In an oil-cooled transformer, a ring at each end of each coil passes the clamps' pressure to the windings and lets oil through. One shape should serve both ends: 1,800 a year.

- Datum: the coil's axis, z 0 on the coil's end, z away from it.
- The windings bear at radius 134 to 167 and 201 to 241. Oil ducts open in eight sectors, centred every 45° from x.
- Two wedges on the core, 58 wide at ±x, reach radius 131 in the bore and end at z 25.
- The ring is glued to the outer winding's end.
- Clamping beams cross at x ±126 to ±186, from z 35. The earthed yoke is at z 40.
- At the upper end, two bars 50 wide leave toward +x at z 15 to 25, centred on y −104 and 0. The first starts at the inner winding's bore at −30°, runs straight out to radius 163 and reaches y −104 at x 188. They turn up at x 207 to 227.
- A 10 mm lead at 35 kV rises at x −215.
- The lower ring carries 230 kg of copper. Oil reaches 100 °C.

The ring has to press, insulate and stay open to oil. Laminated pressboard does the first two in hot oil, and a router cuts the channels.

It is 35 mm thick, to meet the beams and stay 5 mm off the yoke. Outside it matches the windings' radius of 241. The bore's radius of 131.2 clears the core's wedges, but they don't centre the ring: the one at +x ends at z 25, inside the bars' pocket, which is 27 deep, and has no wall to bear on. The ring could so sit some 3.5 mm off toward −x. It must be glued on with its rim flush with the coil's, at radius 241.

Eight radial ways, 40 wide and 10 deep, cross the coil's side, one over each sector of ducts. At radius 134 they take 320 of 842 mm and the bars' pocket some 75 more, so just over half of the inner winding's edge is still pressed.

The two bars get a common pocket 27 deep, 2 mm more than they need. The 8 mm left above it keeps a closed face under the beam. Only from x 190, just past the beam, is the ring cut right through for them to turn up. A notch 40 wide opposite lets the 35 kV lead out.

The part in OpenSCAD (millimetres):

```openscad
// Pressing ring.

$fn = 360;
eps = 0.01;

OIL_GAP = 34;  // from 35 kV to all else in the tank: 85 kV on test, at 2.5 kV a mm
FORMER_R = [131, 134];
LV_BUILD = 33;
HV_BUILD = 40;
LV_R = [FORMER_R[1], FORMER_R[1] + LV_BUILD];
HV_R = [LV_R[1] + OIL_GAP, LV_R[1] + OIL_GAP + HV_BUILD];
RING_T = 35;
STICKS = 8;

// in the pressing rings
OIL_WAY = [40, 10];
TAIL_WAY_X = 90;
TAIL_WAY_Y = [-134, 30];
TAIL_WAY_H = 27;
TAIL_NOTCH_X = 190;
LEAD_NOTCH = [204, 40];

beyond = HV_R[1] + 30;

// A rectangle between limits, with round corners.
module rounded(u, v, radius) {
    offset(r = radius)
        offset(delta = -radius)
            translate([u[0], v[0]])
                square([u[1] - u[0], v[1] - v[0]]);
}

// Cuts upwards from the underside to height h.
module cut_up(h) {
    translate([0, 0, -eps])
        linear_extrude(height = h + eps)
            children();
}

difference() {
    cylinder(r = HV_R[1], h = RING_T);

    translate([0, 0, -eps])
        cylinder(r = FORMER_R[0] + 0.2, h = RING_T + 2 * eps);

    // oil ways to the ducts
    for (k = [0 : STICKS - 1])
        rotate([0, 0, k * 360 / STICKS])
            translate([0, -OIL_WAY[0] / 2, -eps])
                cube([beyond, OIL_WAY[0], OIL_WAY[1] + eps]);

    // way out for the LV tails
    cut_up(TAIL_WAY_H)
        rounded([TAIL_WAY_X, beyond], TAIL_WAY_Y, 8);
    cut_up(RING_T + eps)
        rounded([TAIL_NOTCH_X, beyond], TAIL_WAY_Y, 9);

    // and for the HV winding's inner end
    cut_up(RING_T + eps)
        rounded([-beyond, -LEAD_NOTCH[0]], [-LEAD_NOTCH[1] / 2, LEAD_NOTCH[1] / 2], 9);
}
```
